A robot's upper arm turns on two angular contact bearings, 100 x 125 x 13 mm, mounted back to back in an aluminium housing bored to 125.05 mm. Their near faces lie 33 mm apart, and this part keeps the outer rings at that distance. The inner rings are drawn together by 0.03 mm for preload, because their seat on the spindle is faced that much shorter than both bearings and this part together, and the arm's tilting moment adds up to about 3.5 kN along the axis. The outer rings' side faces begin at 117 mm diameter; everything inside that turns. The joint is greased and closed, and one machine has one such pair, so 20 are made a year.

The preload is only 0.03 mm, so what counts here is how parallel the end faces are and how little it gives. The length is measured together with the bearings before the spindle is faced, so a few hundredths off do no harm; the end faces must be parallel within 0.01 mm. The ring is 33 mm long. From 118 to 124.9 mm diameter it has 1,316 mm² of section: 3,500 N makes 2.7 MPa and shortens it by 2.7 x 33 / 70,000 = 0.0013 mm, a small part of the preload.

It is turned from 6061-T6 in two chuckings. The housing is aluminium too, so both grow alike with temperature.

The bore of 118 mm stays on the outer rings' faces and clear of the parts that turn. The outside leaves 0.075 mm all round in the housing: the spacer slides in by hand and does not centre anything. Small chamfers of 0.3 mm keep its corners from catching in the bore.

The model, in FreeCAD:

```python
"""Upper arm spacer."""

import FreeCAD as App
import Part
from FreeCAD import Vector


class Sizes:
    def __init__(self, bearing, span):
        self.bearing = bearing
        self.span = span


SWIVEL3 = Sizes(bearing=(100, 125, 13), span=57)
PILOT = 2


def polygon(points):
    return Part.Face(Part.makePolygon(points + points[:1]))


def section(points, lead_in=0.5):
    """Half the section of a turned piece from (diameter, z) corners, anticlockwise; outer corners get a lead-in chamfer."""
    spots, edge = [Vector(d / 2, 0, z) for d, z in points], []
    for before, here, after in zip(spots[-1:] + spots, spots, spots[1:] + spots[:1]):
        back, on = before - here, after - here
        size = min(lead_in, back.Length / 4, on.Length / 4)
        if here.x and size >= 0.25 and abs(back.dot(on)) < 1e-6 and on.cross(back).y < 0:
            edge += [here + back * (size / back.Length), here + on * (size / on.Length)]
        else:
            edge.append(here)
    return polygon(edge)


def ring(bore, outside, z0, z1):
    return [(bore, z0), (outside, z0), (outside, z1), (bore, z1)]


def turned(points, lead_in=0.5):
    return section(points, lead_in).revolve(Vector(0, 0, 0), Vector(0, 0, 1), 360)


def race(s, share):
    """A diameter that share of the way across the swivel's bearing."""
    return round(s.bearing[0] + share * (s.bearing[1] - s.bearing[0]))


s = SWIVEL3

length = s.span + PILOT - 2 * s.bearing[2]

result = turned(ring(race(s, 0.72), s.bearing[1] - 0.1, 0, length), 0.3)
Part.show(result)
```
